Inside a robot arm the cable bundle has to be held on both sides of each moving joint, so that only the free loop between flexes. This part does that at six places in each arm, 12,000 a year.

At each place there is a flat pad with two M3 threads 12 mm apart. The bundle is up to 16 mm thick and runs parallel to the line of the two threads. Its centre is 23 to 26 mm above the pad and up to 16.5 mm to one side of that line. It is held by an ordinary cable tie, which must not slide off. Allow for a hand pulling with 50 N at the bundle's height while the tie is tightened. The inside of the arm is dry; sharp edges would cut the braid.

At 12,000 a year a stamped strip with a single bend is the cheapest shape that does this. It is 1.5 mm S355, 20 mm wide, tumbled to take off the edges and zinc-plated.

The foot is 13 mm long with two 3.4 mm holes, 8.5 mm from the outer face of the tongue, so the screw heads clear the bend. The tongue stands 29 mm high. A window of 12 × 4 mm, centred 8 mm below its tip, lets the tie pass through the metal and back over the top. The 6 mm left above the window keeps the tie from slipping off.

A 50 N pull at 26 mm bends the tongue's root with about 1,200 N mm. The section there is 20 × 1.5² / 6 = 7.5 mm³, which gives 160 MPa, under half the steel's yield. The inner bend radius equals the thickness.

The part in CadQuery (millimetres):

```python
"""Tie bracket. The pad is z = 0; x = 0 is the tongue's outer face, 8.5 mm from the line of the two threads."""

import cadquery as cq

CLEAR = {2.5: 2.9, 3: 3.4, 4: 4.5, 5: 5.5, 6: 6.6, 8: 9, 10: 11, 12: 13.5}  # ISO 273 medium


def grid(us, vs):
    return [(u, v) for u in us for v in vs]


BRACKET_T, BRACKET_W, BRACKET_FOOT, BRACKET_HOLES = 1.5, 20, 13, grid((8.5,), (-6, 6))
TONGUES = {"Tie bracket": 29, "Coil bracket": 78, "Tie stem": 78, "Shoulder tie stem": 54, "Elbow tie stem": 68}
TIE_INSET, TIE_WINDOW = 8, (12, 4, 1.5)


def bent_strip(tongue):
    return (
        cq.Workplane("XZ")
        .polyline([(0, 0), (BRACKET_FOOT, 0), (BRACKET_FOOT, BRACKET_T), (BRACKET_T, BRACKET_T), (BRACKET_T, tongue), (0, tongue)])
        .close()
        .extrude(BRACKET_W / 2, both=True)
        .edges(cq.selectors.NearestToPointSelector((0, 0, 0)))
        .fillet(2 * BRACKET_T)
        .edges(cq.selectors.NearestToPointSelector((BRACKET_T, 0, BRACKET_T)))
        .fillet(BRACKET_T)
        .copyWorkplane(cq.Workplane("XY", origin=(0, 0, BRACKET_T)))
        .pushPoints(BRACKET_HOLES)
        .hole(CLEAR[3], BRACKET_T)
    )


tongue = TONGUES["Tie bracket"]

width, height, radius = TIE_WINDOW
window = (
    cq.Workplane("YZ", origin=(0, 0, tongue - TIE_INSET))
    .rect(width, height)
    .extrude(BRACKET_T)
    .edges("|X")
    .fillet(radius)
)

result = bent_strip(tongue).cut(window)
```
